Two wheel carriers of an indoor robot must swing together about one level axis, 9.5° up and down. This part joins them.

Measured from its middle along the axis:
- It turns in two PTFE-lined bushes for a 16 mm shaft, each from 80.8 to 97.8 mm out on either side.
- The carriers are 38 mm wide and centred 117 mm out. Each grips the part between two parallel faces 14 mm apart, in a slot 16.1 mm wide.
- Side play against the bush flanges is 0.2 mm at each end.

The wheels run 165 mm out and 84 mm behind the axis. Each carrier is pressed down by its own spring, and the two springs are alike. In the worst case one carries 220 N and the other nothing, and the two must stay nearly level. Dry and dusty; 120 a year.

Keeping the wheels level makes this a torsion bar as well as an axle. I use 16 mm hardened ground shaft, since its surface already suits the bushes. Its skin is too hard for a common saw, so it is cut to 272 mm with an abrasive wheel, and its ends are ground flat and chamfered.

Each end has two flats, 14 mm apart and 38 mm long. The flats of both ends are milled together with carbide cutters for hardened steel, one side at a time, so they lie in the same planes and the carriers start level. Where the flats stop, 98 mm from the middle, the full round forms a shoulder that places each carrier and sets the 0.2 mm play.

With all the load on one wheel, the torque is 110 × 84 = 9,240 N mm. Over the 196 mm between the shoulders the shaft twists 0.2°, or 0.3 mm at the wheels. Bending at the shoulder, taking the whole load, is 220 × 67 / 378 = 39 MPa.

CAD program (FreeCAD, mm):

```python
"""Pivot shaft, drawn from its middle along Z, with Y up. The flats of both ends lie in the same two planes, so that both carriers swing as one."""

import FreeCAD as App
import Part
from FreeCAD import Vector

EDGE = 0.5
AXLE_D = 16
AXLE_FLATS = 14
POST_X = 117
CAP = (38, 40, 8)
CARRIER_W = CAP[0]
PIVOT_HALF = POST_X + CARRIER_W / 2
PIVOT_SHOULDER = POST_X - CARRIER_W / 2


def block(x, y, z):
    """A box between pairs of limits; a single number reaches that far to both sides."""
    spans = [sorted(s) if isinstance(s, tuple) else (-s, s) for s in (x, y, z)]
    return Part.makeBox(*(s[1] - s[0] for s in spans), Vector(*(s[0] for s in spans)))


def turned(outline):
    """Revolves a closed outline of (radius, z) points about Z."""
    points = [Vector(0, r, z) for r, z in outline]
    section = Part.Face(Part.makePolygon(points + points[:1]))
    return section.revolve(Vector(0, 0, 0), Vector(0, 0, 1), 360)


PIVOT_SHAFT = [
    (0, PIVOT_HALF),
    (AXLE_D / 2 - EDGE, PIVOT_HALF),
    (AXLE_D / 2, PIVOT_HALF - EDGE),
    (AXLE_D / 2, -PIVOT_HALF + EDGE),
    (AXLE_D / 2 - EDGE, -PIVOT_HALF),
    (0, -PIVOT_HALF),
]

shaft = turned(PIVOT_SHAFT)
for end in (-1, 1):
    for side in (-1, 1):
        shaft = shaft.cut(block(AXLE_D, (side * AXLE_FLATS / 2, side * AXLE_D), (end * PIVOT_SHOULDER, end * PIVOT_HALF)))

result = shaft.removeSplitter()
Part.show(result)
```
